A blood analyzer draws samples through a thin steel tube, the probe, which a holder moves up and down. We need the piece that joins the two.

Requirements:
- The probe is 1.6 mm outside with a 0.6 mm bore, and must not be dented.
- The holder has an upright 5 mm bore, 12 mm long, open at both ends. An M3 set screw enters from the side at mid-length.
- The probe's tip must stand 127 mm below the holder's top face, and return to that height when a new probe is fitted without measuring.
- The lift pushes or pulls with up to 15 N.
- Diluent and detergent may run down the probe.
- 1,000 a year, plus spares.

A set screw straight on a 1.6 mm tube would dent it, so the collar takes the screw and is bonded to the probe.

Its shank is 4.97 mm in diameter, a close sliding fit in the 5 mm bore, and as long as that bore. A 7 mm flange, 2 mm thick, lands on the holder's top face and sets the height. Each new probe is bonded at the right length in a fixture and then simply dropped in.

The bore is 1.65 mm, leaving 0.025 mm all round for adhesive. Over 14 mm the bond has 70 mm², so 15 N loads it with 0.2 MPa. The flange takes any downward pull. An upward push relies on the set screw.

It is turned from 303, which cuts cleanly at this size, with shank and bore in one chucking so that they run true. Passivating helps against salty drips, though 303 resists them less well than 304.

The model, in FreeCAD:

```python
"""Probe collar."""

import FreeCAD as App
import Part
from FreeCAD import Vector

PROBE_D = 1.6
COLLAR_D = 5
GLUE_GAP = 0.05

HOLDER_ARM = (-4, 8)
COLLAR_R, COLLAR_END = COLLAR_D / 2 - 0.015, HOLDER_ARM[0] - HOLDER_ARM[1]

tip = Part.makeCone(COLLAR_R - 0.4, COLLAR_R, 0.4, Vector(0, 0, COLLAR_END))
shank = Part.makeCylinder(COLLAR_R, -COLLAR_END - 0.4, Vector(0, 0, COLLAR_END + 0.4))
head = Part.makeCylinder(3.5, 2)
bore = Part.makeCylinder((PROBE_D + GLUE_GAP) / 2, 4 - COLLAR_END, Vector(0, 0, COLLAR_END - 1))

collar = tip.multiFuse([shank, head]).removeSplitter().cut(bore)

result = collar
Part.show(result)
```
